Machine builders put their own label on the robot's cast base, and this plate carries it; 500 are needed a year. It lies on a vertical flat 67 mm wide, held by four M3 button-head screws at ±27 mm across and ±29 mm up from the pattern's centre, and the foot's rounded corner begins 35 mm below that centre. It bears no load, but is wiped down and sometimes splashed.

With no load to carry, the plate only has to stay flat and not rust. I use 1 mm 5052 aluminium, cut by laser and painted grey, so a change of outline needs no tool.

At 64 × 68 mm it stays inside the 67 mm flat and ends 1 mm above the foot's corner. The four holes are 3.4 mm, clear for M3, and leave 3.3 mm of metal to the nearest edges. The corners are rounded to 4 mm, so they do not catch a cloth.

The model, in CadQuery:

```python
"""Name plate."""

import cadquery as cq

CLEAR = {2.5: 2.9, 3: 3.4, 4: 4.5, 5: 5.5, 6: 6.6}


def corners(half_x, half_y, x=0, y=0):
    return [(x + i * half_x, y + j * half_y) for i, j in ((1, 1), (-1, 1), (-1, -1), (1, -1))]


NAME_W = 64
NAME_H = 68
NAME_T = 1
NAME_HOLES = corners(27, 29)

plate = (
    cq.Workplane("XY")
    .rect(NAME_W, NAME_H)
    .extrude(NAME_T)
    .edges("|Z")
    .fillet(4)
    .faces(">Z")
    .workplane(origin=(0, 0, NAME_T))
    .pushPoints(NAME_HOLES)
    .hole(CLEAR[3])
)

result = plate
```
